Each jaw of a drilling rig's pipe clamps is pushed by a hydraulic cylinder. This pin anchors the cylinder's base eye in the clamp's housing. Distances run along the pin from the eye's middle.

- The eye is 199 mm wide, with a greased bore of 60 mm.
- Two welded-on steel bosses, also bored 60 mm, carry the pin from 130 to 150 mm on each side. They are fitted singly, so they may be slightly out of line.
- The housing plates between eye and bosses have 62 mm holes and do not touch the pin.
- Cylinder force: up to 196 kN. The eye only rocks slightly.
- The pin goes in from one side. A 70 mm cap with an M20 bolt closes the other, with 0.5 mm of end play.
- Mud and flushing water.
- Four per rig: 100 a year.

Bending rules this pin. Each boss takes 98 kN, centred 140 mm out, while each half of the eye pushes at about 50 mm. That leaves a lever of 90 mm and a moment of 8.8 kNm. On 60 mm it makes about 420 MPa, too much for S355. I use 42CrMo4, hardened to yield at 650 MPa in this thickness and to resist grit.

The shank is turned, then ground to 59.75 mm. The 0.25 mm of play lets it pass two bosses that are not quite in line.

A 70 mm head, 12 mm thick, stops it on one side. The shank is 300.5 mm long for 300 mm between the bosses' outer faces, so the cap tightens on the pin's end and leaves the 0.5 mm of play. The tip has an M20 hole 46 mm deep. Chamfers of 1 mm ease it in.

The part in build123d (millimetres):

```python
"""Wing pin. z = 0 is the head's inner face, 150 mm from the eye's middle; the tip points up."""

from build123d import *

def along(spot, way, x=None):
    """A place whose z looks toward way."""
    way = Vector(way)
    return Plane(spot, x_dir=x or (AFT if abs(way.X) > 0.9 else RIGHT - way * way.X), z_dir=way).location


UP = Vector(0, 0, 1)
RIGHT = Vector(1, 0, 0)
AFT = Vector(0, 1, 0)
BLIND = {3: 8, 4: 12, 5: 14, 6: 16, 8: 22, 10: 26, 12: 32, 16: 42, 20: 46}  # depth of blind tapped holes
END_PLAY = 0.5
BOSS_PLAY = 0.25  # of a pin in two bosses that are welded on singly
KING_CAP, BIG_CAP, MID_CAP, SMALL_CAP = (140, 12, 20), (105, 12, 20), (70, 12, 20), (40, 5, 8)  # pin caps: diameter, thickness, bolt
CLAMP_T = 30
CLAMP_GAP = 200
TIER_DEPTH = 2 * CLAMP_T + CLAMP_GAP
WING_PIN = 60
LUG_BOSS_60 = (90, WING_PIN, 20)


def turned(profile):
    """The half section, in XZ, through (diameter, z) or (diameter, z, chamfer)."""
    spots, corners = [Vector(p[0] / 2, 0, p[1]) for p in profile], []
    for k, point in enumerate(profile):
        beside = (spots[k - 1], spots[(k + 1) % len(spots)])
        corners += [spots[k] + (b - spots[k]).normalized() * point[2] for b in beside] if len(point) > 2 else [spots[k]]
    return Face(Wire.make_polygon(corners))


def sink(d, depth, way, *spots):
    """Holes from a face that looks toward way."""
    with Locations(*[along(spot, way) for spot in spots]):
        Cylinder(d / 2, depth, align=(Align.CENTER, Align.CENTER, Align.MAX), mode=Mode.SUBTRACT)


def cap_for(d):
    return KING_CAP if d > 100 else BIG_CAP if d > 60 else MID_CAP if d > 30 else SMALL_CAP


d = WING_PIN
grip = TIER_DEPTH + 2 * LUG_BOSS_60[2]
play = BOSS_PLAY

head, thick, bolt = cap_for(d)
length, shank = grip + END_PLAY, d - play
with BuildPart() as pin:
    revolve(turned([(0, -thick), (min(head, d + 20), -thick, 1), (min(head, d + 20), 0), (shank, 0), (shank, length, 1), (0, length)]), Axis.Z)
    sink(bolt, BLIND[bolt], UP, (0, 0, length))

result = pin.part
```
